Needed: the first gear of a robot's swivel drive, hanging from a vertical servo motor. Depths count down from the motor's flange face.
- Motor shaft: 35 mm across, ends at 58 mm, with a 10 mm key and an M12 thread in its end. It gives 24 N m, and at peak 75 N m up to 2,200 rpm and 45 N m at 3,200 rpm.
- Mating gear: module 3, 46 teeth, 25 mm wide from 211 to 236 mm, centre distance 94.5 mm.
- A ball bearing of 60 mm bore sits from 166 to 184 mm, and a lip seal for a 60 mm shaft from 16 to 24 mm.
- Motor and pinion must lift out upward together, leaving bearing and seal in place.
- Teeth can't be ground after hardening.
- 300 a year.

The centre distance and module fix 17 teeth: 2 × 94.5 / 3 − 46. Their tips measure 57 mm, so they pass up through the 60 mm bearing and seal, and the whole piece leaves with the motor.

It is one long spindle, turned from 16MnCr5, hobbed and case-hardened. At peak the tooth force is 75 / 0.0255 = 2.9 kN, roughly 130 MPa at the root, which hardened teeth bear easily. I thin them by 0.15 mm, because they stay as they leave the furnace. They are 29 mm wide, 2 mm over the mating gear at each end, so the height needn't be exact. A 42 mm neck lets the hob run out.

The 60 mm barrel is ground for bearing and seal. A long M12 screw goes up the middle into the motor's shaft and clamps the pinion on its end. The keyway is 0.08 mm wider than the key, so the hard part still slides on, and a groove below it takes the tool and its chips.

The part in CadQuery (millimetres):

```python
"""Swivel pinion. z points up, and the motor's flange face lies at z = 560."""

import math
import cadquery as cq


def polar(radius, degrees):
    return radius * math.cos(math.radians(degrees)), radius * math.sin(math.radians(degrees))


S_MOTOR_Z = 560
S_GEAR_Z = 324
S_GEAR_W = 25
S_MODULE = 3
S_PINION = 17
INPUT_SEAL = (60, 80, 8)
S_MOTOR_SHAFT = 35
S_MOTOR_KEY = 10


def evenly(count, first=0):
    return [first + k * 360 / count for k in range(count)]


RUN_OUT = 8  # a groove under a blind keyway takes the tool and its chips
BACKLASH = 0.15


def tip(module, count):
    return module * (count + 2)


TEETH_Z0, TEETH_Z1 = S_GEAR_Z - 2, S_GEAR_Z + S_GEAR_W + 2
KEY_ROOM = 0.08  # D10: a hardened pinion slides over its key, and its screw then clamps it on the shaft's end
KEYWAY_WIDTH = S_MOTOR_KEY + KEY_ROOM
KEYWAY_REACH = 20.8
KEYWAY_Z0, KEYWAY_Z1 = S_MOTOR_Z - 48, S_MOTOR_Z - 8


def tooth_gaps(module, count, z0, z1):
    """The room round involute teeth of 20 degrees, the first one on x."""
    pitch = module * count / 2
    base, root, top = pitch * math.cos(math.radians(20)), pitch - 1.25 * module, pitch + module + 0.2

    def involute(r):
        a = math.acos(min(base / r, 1))
        return math.tan(a) - a

    def half(r):
        return math.degrees((math.pi * module / 2 - BACKLASH) / (2 * pitch) + involute(pitch) - involute(r))

    gaps = cq.Workplane("XY", origin=(0, 0, z0)).circle(tip(module, count) / 2 + 5)
    for k, a in enumerate(evenly(count)):
        rising, falling = ([polar(r, a + way * half(r)) for r in (base, (base + top) / 2, top)] for way in (-1, 1))
        foot = polar(root, a - half(base))
        gaps = gaps.lineTo(*foot) if k else gaps.moveTo(*foot)
        gaps = (
            gaps.lineTo(*rising[0])
            .threePointArc(rising[1], rising[2])
            .lineTo(*falling[2])
            .threePointArc(falling[1], falling[0])
            .lineTo(*polar(root, a + half(base)))
        )
    return gaps.close().extrude(z1 - z0)


gear_r = tip(S_MODULE, S_PINION) / 2
neck_r = 42 / 2
seal_r = (INPUT_SEAL[0] - 0.02) / 2
bore_r = (S_MOTOR_SHAFT + 0.03) / 2
shoulder = TEETH_Z1 + 25
top = shoulder + 176

# Corners (radius, z), the edges chamfered
section = [
    (gear_r - 1, TEETH_Z0),
    (gear_r, TEETH_Z0 + 1),
    (gear_r, TEETH_Z1 - 1),
    (gear_r - 1, TEETH_Z1),
    (neck_r, TEETH_Z1),
    (neck_r, shoulder),
    (seal_r - 1, shoulder),
    (seal_r, shoulder + 1),
    (seal_r, top - 1),
    (seal_r - 1, top),
    (bore_r + 1, top),
    (bore_r, top - 1),
    (bore_r, top - 50),
    (13.5 / 2, top - 50),
    (13.5 / 2, TEETH_Z0 + 13),
    (19 / 2, TEETH_Z0 + 13),
    (19 / 2, TEETH_Z0),
]

piece = cq.Workplane("XZ").polyline(section).close().revolve(360, (0, 0, 0), (0, 1, 0))
piece = piece.cut(tooth_gaps(S_MODULE, S_PINION, TEETH_Z0, TEETH_Z1))

slot = cq.Workplane("XY", origin=(0, 0, KEYWAY_Z0)).box(
    KEYWAY_REACH, KEYWAY_WIDTH, KEYWAY_Z1 - KEYWAY_Z0, centered=(False, True, False)
)
groove = cq.Workplane("XY", origin=(0, 0, KEYWAY_Z0 - RUN_OUT)).circle(KEYWAY_REACH + 1).extrude(RUN_OUT)

result = piece.cut(slot).cut(groove)
```
